A light feed tube, about 0.1 kg, hangs beside an upright steel rod of 12 mm diameter, and has to be fixed to it at a height found during setting up. With the rod's axis as datum, the tube carries an upright flat lug, 13 mm wide, centred 13 mm to the side (x). The lug's back lies 9 mm in front of the axis, and it has two 4.5 mm holes, 14 mm apart in height.

The height must be adjustable with one hex key and then stay put beside a feeder that shakes at 100 Hz. A knock by hand may reach 50 N. A bowl is lowered past it: stay within 9 mm of the axis on the side away from the tube. 40 pieces a year.

Setting the height calls for a block that slides on the rod and locks with one screw. It is milled from 6061 and anodised, 28 x 18 x 26 mm.

The bore is 12.1 mm, so it slides freely. It is 26 mm long, over twice the rod's diameter, which keeps the block from cocking when the tube is knocked. An M5 thread enters from the tube's side at mid-height and runs into the bore; a set screw there presses on the rod. A plain screw would have nothing but its own tightness to keep it from working loose at 100 Hz, and the tube would then slip: so it is an M5 x 12 with a locking patch, which the hex key still turns. I prefer this to a slit and pinch bolt, which would need another cut.

The front face is 9 mm from the axis and meets the lug's back. Two M4 threads, 14 mm apart, run through the 18 mm depth, and the set screw passes between them with 2.5 mm of metal on each side. The far side ends 8.5 mm from the axis, inside the 9 allowed.

The model, in FreeCAD:

```python
"""Tube clamp."""

import FreeCAD as App
import Part
from FreeCAD import Vector

DOWN = Vector(0, 0, -1)
LEFT = Vector(-1, 0, 0)
FORE = Vector(0, -1, 0)

ROD_D = 12
ROD_OFFSET = 13
ROD_CLAMP = (28, 18, 26)
LUG_SCREW_ZS = (-7, 7)
LUG = (13, 46)
CLAMP_XS = (ROD_OFFSET + LUG[0] / 2 - ROD_CLAMP[0], ROD_OFFSET + LUG[0] / 2)

block = Part.makeBox(*ROD_CLAMP, Vector(CLAMP_XS[0], -ROD_CLAMP[1] / 2, -ROD_CLAMP[2] / 2))

rod = Part.makeCylinder((ROD_D + 0.1) / 2, ROD_CLAMP[2], Vector(0, 0, ROD_CLAMP[2] / 2), DOWN)
lug = [
    Part.makeCylinder(4 / 2, ROD_CLAMP[1], Vector(ROD_OFFSET, ROD_CLAMP[1] / 2, z), FORE)
    for z in LUG_SCREW_ZS
]
lock = Part.makeCylinder(5 / 2, 14.5, Vector(CLAMP_XS[1], 0, 0), LEFT)  # for a set screw with a locking patch

result = block
for hole in [rod, *lug, lock]:
    result = result.cut(hole)

Part.show(result)
```
